Job: hold a servo motor's four power contacts on top of its housing and receive the customer's plug, to IP67. Datum: the housing's flat (z 0, up) and the socket's centre; x rearward, y across.
- Housing window: 12.4 x 13 mm, corners R2.2.
- Two metal posts at (-4, 12) and (4, -12): M3 shank, head 4.9 mm across and 6.2 high, top at z 8. They clamp the part and take the plug's screws. Their tapped holes go through the housing's wall, outside the O-ring, so thread sealant must close them.
- Contact insert: 12 x 12.6 mm, standing at z 1, one lower corner cut off at (-x, -y).
- Solder cups reach z -0.4 and must be buried in epoxy.
- Plug: needs 16.5 mm clear across y, down to z 3.5; it is keyed by a lobe of radius 11 on the rear side, up to z 3.4.
- A 19 x 1 O-ring seals the flat.
- Height limit 15 mm; 20,000 a year.

It must insulate the power contacts and follow the customer's plug, so I mould it in flame-retardant, glass-filled PBT.

Two blocks, 8 mm high and 16.8 mm apart, flank the plug and house the posts. Each post's head bears on 1.8 mm of plastic, which the post clamps to the housing. The 1 mm high lobe stands out at the rear, so the plug goes on one way.

The insert drops into a seat at z 1, where one corner is left standing to match its cut one. Below, a skirt of 12 x 12.6 mm enters the window by 1.2 mm. It locates the base and is also the cup for the epoxy, poured with the socket upside down.

The O-ring groove is 0.8 mm deep for the 1 mm cord and runs round the skirt, inside the posts. Each block is cored from below by a pocket 6.2 mm deep, so that its top does not sink.

CAD program (build123d, mm):

```python
"""Power socket base."""

from build123d import *

LEAD = 0.5
WINDOW_R = 2.2
MOULD_DRAFT, ROOT_R = 1, 0.3                        # of the moulded pieces
COVER_DRAFT = 0.5
PAD = (21.4, 34, 2.4)
PAD_R = 3.5
PAD_SHIFT = 0.6
BLOCKS, BLOCK_GAP, BLOCK_R, FLOOR_H, LOBE_R = (15.8, 32.6, 8), 16.8, 2.8, 3.4, 11
POST_SPOT, POST_D, POST_HEAD = (-4, 12), 4.9, 6.2
POST_HOLE = 3.2
BLOCK_POCKET, BLOCK_POCKET_SPOT = (6.4, 4, 6.2), (3.2, 12.8)
INSERT = (12, 12.6)
INSERT_R = 0.6
INSERT_SEAT = 1
INSERT_KEY = (1.6, 1.4)
SKIRT_H = 1.2
SKIRT_WALL = 0.9
POWER_RING = (15.6, 18.4, 3)
POWER_GROOVE = (1.4, 0.8)
POST_SPOTS = [POST_SPOT, (-POST_SPOT[0], -POST_SPOT[1])]


def drafted(sketch, height, angle):
    """The sketch raised by height, or sunk if that is negative; its sides lean in by angle."""
    way = sketch.faces()[0].normal_at() * (1 if height > 0 else -1)
    solids = [Solid.extrude(face, way * abs(height)) for face in sketch.faces()]
    return [s.draft([f for f in s.faces() if abs(f.normal_at().dot(way)) < 0.5], Plane(sketch.faces()[0].center(), z_dir=way), angle) for s in solids]


def roots(part, *levels):
    """The inside corners where walls rise from the flat faces at these heights."""
    found = []
    for face in part.faces().filter_by(Plane.XY):
        if any(abs(face.center().Z - z) < 0.01 for z in levels):
            up = face.normal_at() * 0.05
            found += [e for e in face.edges() if any(part.is_inside(e @ 0.5 + up + (e % 0.5).cross(up) * side) for side in (1, -1))]
    return found


def insert_corner(play):
    """The corner that is cut off the insert's foot, and left standing in its seat."""
    x, y, leg = -INSERT[0] / 2 - 0.2, -INSERT[1] / 2 - 0.2, INSERT_KEY[0] + 0.2 + play
    with BuildSketch() as corner:
        Polygon((x, y), (x + leg, y), (x, y + leg), align=None)
    return corner.sketch


def potting_outline():
    with BuildSketch() as outline:
        RectangleRounded(INSERT[0] - 2 * SKIRT_WALL, INSERT[1] - 2 * SKIRT_WALL, WINDOW_R - SKIRT_WALL)
    return outline.sketch


width, depth = POWER_GROOVE
with BuildPart() as base:
    with BuildSketch(), Locations((PAD_SHIFT, 0)):
        RectangleRounded(*PAD[:2], PAD_R)
    extrude(amount=PAD[2], taper=2 * MOULD_DRAFT)
    with BuildSketch(Plane.XY.offset(PAD[2])):
        RectangleRounded(*BLOCKS[:2], BLOCK_R)
    extrude(amount=BLOCKS[2] - PAD[2], taper=MOULD_DRAFT)
    fillet(roots(base.part, PAD[2]), ROOT_R)
    with BuildSketch(Plane.XY.offset(BLOCKS[2]), mode=Mode.PRIVATE) as gap:
        Rectangle(2 * BLOCKS[0], BLOCK_GAP)
    add(drafted(gap.sketch, FLOOR_H - BLOCKS[2], MOULD_DRAFT), mode=Mode.SUBTRACT)
    fillet(roots(base.part, FLOOR_H), ROOT_R)
    with BuildSketch(Plane.XY.offset(PAD[2])):                      # the lobe keys the plug
        Circle(LOBE_R)
        with Locations((LOBE_R + INSERT[0] / 2 + 1, 0)):
            Rectangle(2 * LOBE_R, BLOCK_GAP - 1, mode=Mode.INTERSECT)
    extrude(amount=FLOOR_H - PAD[2])
    # The insert's seat, and under it the skirt that locates in the body's window and holds the potting
    with BuildSketch(Plane.XY.offset(INSERT_SEAT)):
        RectangleRounded(INSERT[0] + 0.2, INSERT[1] + 0.2, INSERT_R)
    extrude(amount=FLOOR_H - INSERT_SEAT, mode=Mode.SUBTRACT)
    with BuildSketch(Plane.XY.offset(INSERT_SEAT)):
        add(insert_corner(0))
    extrude(amount=INSERT_KEY[1] - 0.2)
    with BuildSketch():
        RectangleRounded(*INSERT, WINDOW_R)
    extrude(amount=-SKIRT_H)
    with BuildSketch(Plane.XY.offset(-SKIRT_H)):
        add(potting_outline())
    extrude(amount=SKIRT_H + INSERT_SEAT, mode=Mode.SUBTRACT)
    with BuildSketch(), Locations(*POST_SPOTS):
        Circle(POST_HOLE / 2)
    extrude(amount=BLOCKS[2], mode=Mode.SUBTRACT)
    with BuildSketch(Plane.XY.offset(BLOCKS[2]), mode=Mode.PRIVATE) as seats, Locations(*POST_SPOTS):
        Circle(POST_D / 2 + 0.12)
    add(drafted(seats.sketch, -POST_HEAD, COVER_DRAFT), mode=Mode.SUBTRACT)
    # Underside: O-ring groove and a pocket in each block
    with BuildSketch():
        RectangleRounded(POWER_RING[0] + width, POWER_RING[1] + width, POWER_RING[2] + width / 2)
        RectangleRounded(POWER_RING[0] - width, POWER_RING[1] - width, POWER_RING[2] - width / 2, mode=Mode.SUBTRACT)
    extrude(amount=depth, mode=Mode.SUBTRACT)
    with BuildSketch(mode=Mode.PRIVATE) as pockets, Locations(Vector(BLOCK_POCKET_SPOT), -Vector(BLOCK_POCKET_SPOT)):
        RectangleRounded(*BLOCK_POCKET[:2], 1)
    add(drafted(pockets.sketch, BLOCK_POCKET[2], MOULD_DRAFT), mode=Mode.SUBTRACT)
    fillet(roots(base.part, BLOCK_POCKET[2]), LEAD)

result = base.part
```
